This is the shell of a sealed electronics housing on an underwater vehicle, rated for 500 m of sea water, or 5 MPa from outside. Clamp rings of 240 mm bore grip it, and a cap closes each end, with the two flanges 426 mm apart; each cap has a spigot 223.88 mm in diameter and 22 mm long with two O-rings that stand 225.5 mm across before they are squeezed, and six M4 screws on a 232 mm circle, one of them at the top. The equipment is 221.4 mm across and is drawn out with its cap for service, and three shells are built a year.

Outside pressure on a 240 mm cylinder sets the wall. Boring it to 222 mm leaves 9 mm of 6061-T6 and the room that the equipment needs. Hoop stress is 2 × 5 × 120² / (120² − 111²) = 69 MPa, and 78 at the 8 mm seal lands. Buckling over the 382 mm between spigots would come at about 0.92 × 69,000 × (9/115.5)^2.5 × 115.5/382 = 33 MPa if the metal stayed elastic. It yields first, at 240 MPa, which the lands reach at 5 × 240 / 78 = 15 MPa, three times the load.

The tube is turned, since its sealing bores must be round and true to the ends. Each end has a 224 mm land, 25 mm deep, for the spigot. Its mouth opens to 226 mm over a 3 mm taper, so the O-rings enter without being cut.

The M4 threads are 10 mm deep and sit in the middle of the 8 mm land wall, with 2 mm of metal on either side below the taper. Both ends are alike.

The model, in FreeCAD:

```python
"""Control tube."""

import math

import FreeCAD as App
import Part
from FreeCAD import Vector

MAIN = dict(d=240, bore=222, land=224, spigot=22, lead=1, screw=4, screws=6)
CONTROL_L = 426
PITCH = {3: 0.5, 4: 0.7, 5: 0.8, 6: 1, 8: 1.25, 12: 1.75}
Z = Vector(0, 0, 1)


def sin(angle):
    return math.sin(math.radians(angle))


def cos(angle):
    return math.cos(math.radians(angle))


def circle_of(count, diameter, z=0, normal=Z, start=0):
    """Places on a face, each a point and the normal out of the face."""
    return [(Vector(diameter / 2 * cos(start + 360 * k / count), diameter / 2 * sin(start + 360 * k / count), z), normal) for k in range(count)]


def half(points):
    """A turned part's half section, from (radius, z)."""
    return Part.Face(Part.makePolygon([Vector(r, 0, z) for r, z in points + points[:1]]))


def drill(part, diameter, depth, spots):
    return part.cut([Part.makeCylinder(diameter / 2, depth, point, normal * -1) for point, normal in spots])


def tap(part, size, depth, spots):
    """Blind tapped holes, drilled two pitches deeper than the thread."""
    pitch = PITCH[size]
    part = drill(part, size, depth, spots)
    return drill(part, round(size - pitch, 1), depth + 2 * pitch, spots)


def end_screws(size, z=0, normal=Z):
    return circle_of(size["screws"], (size["d"] + size["land"]) / 2, z, normal, 180 / size["screws"])


def housing_tube(size, length):
    """From z = 0 down, with the vehicle's up along +y; each end has a seal land with a lead-in of 18 degrees, whose mouth is wider than the O-rings."""
    outer, bore, land, deep = size["d"] / 2, size["bore"] / 2, size["land"] / 2, size["spigot"] + 3
    end = [(outer, -0.5), (outer - 0.5, 0), (land + size["lead"], 0), (land, -3 * size["lead"]), (land, -deep), (bore, -deep - 2)]
    part = half(end + [(r, -length - z) for r, z in reversed(end)]).revolve(Vector(0, 0, 0), Z, 360)
    return tap(part, size["screw"], 10, end_screws(size) + end_screws(size, -length, Z * -1))


result = housing_tube(MAIN, CONTROL_L)
Part.show(result)
```
